Design the yoke that joins a hand lever's socket to the pump of a hydraulic workshop jack.

- Datum: the plunger pin's axis, with the line to the fulcrum pin as level. Both pins are 8 mm; the fulcrum is 20 mm behind.
- Plunger head: 15.5 mm round, on the first pin, between the yoke's sides. Its corners reach 9.5 mm from the pin's axis.
- Two links hold the fulcrum pin from outside, their inner faces 22.7 mm apart.
- Socket: steel tube 26.9 x 2.6 mm, 62 mm long, fixed parallel to the level line, 28.5 mm above it and centred over the plunger pin.
- Motion: the front dips 18° and rises up to 55°. At full dip the pump's flat top is 15 mm below the plunger pin.
- Loads: plunger 8.7 kN up, links 8.3 kN down, hand up to 450 N at 422 mm in front of the plunger pin.
- Damp workshops, 3,000 a year.

Both pins need support on each side of the plunger, and the socket needs a seat above it. One channel of 3.04 mm S355 sheet, open downwards, does both. It is stamped and bent, which suits 3,000 a year, and the steel welds readily to the socket.

The sides stand 16.2 mm apart, 0.35 mm clear of the plunger head each side. Outside they measure 22.3 mm, so the links pass with 0.2 mm a side. The roof's underside is 12 mm above the pins, 2.5 mm beyond the head's corners, and its top meets the tube.

The 8.1 mm pin holes are drilled in a jig after bending, so that they line up across the sides. The plunger pin bears on them at 8,700 N / (2 x 8 x 3.04 mm²) = 179 MPa. The sides end 10 mm below the pins. That leaves 5.95 mm of metal under the fulcrum hole, where the links pull, and still clears the pump by 2.7 mm at full dip.

The yoke is 43 mm long, which gives room for a weld of that length along each side of the socket, against the handle's bending. The lower corners are cut off at 4 mm.

Bare S355 rusts in damp workshops, so the yoke and socket are painted once welded, with the pin holes masked. The coat is about 0.05 mm thick, which the links' 0.2 mm a side allows.

CAD program (CadQuery, mm):

```python
"""Socket yoke."""

import cadquery as cq

PIVOT_HOLE = 8.1
LEVER_ARM = 20
YOKE_GAP, YOKE_T, YOKE_R, YOKE_UP, YOKE_DOWN, YOKE_FRONT, YOKE_BACK, YOKE_CORNER = 16.2, 3.04, 3, 12, 10, -13, 30, 4

width = YOKE_GAP + 2 * YOKE_T
length = YOKE_BACK - YOKE_FRONT
base = cq.Workplane("XY", origin=(0, YOKE_FRONT, -YOKE_DOWN))

gap = (
    base.box(YOKE_GAP, length, YOKE_DOWN + YOKE_UP, centered=(True, False, False))
    .edges("|Y and >Z")
    .fillet(YOKE_R)
)
pivots = (
    cq.Workplane("YZ")
    .pushPoints([(y, 0) for y in (0, LEVER_ARM)])
    .circle(PIVOT_HOLE / 2)
    .extrude(width, both=True)
)

yoke = (
    base.box(width, length, YOKE_DOWN + YOKE_UP + YOKE_T, centered=(True, False, False))
    .edges("|Y and >Z")
    .fillet(YOKE_R + YOKE_T)
    .edges("|X and <Z")
    .chamfer(YOKE_CORNER)
    .cut(gap)
    .cut(pivots)
)

result = yoke
```
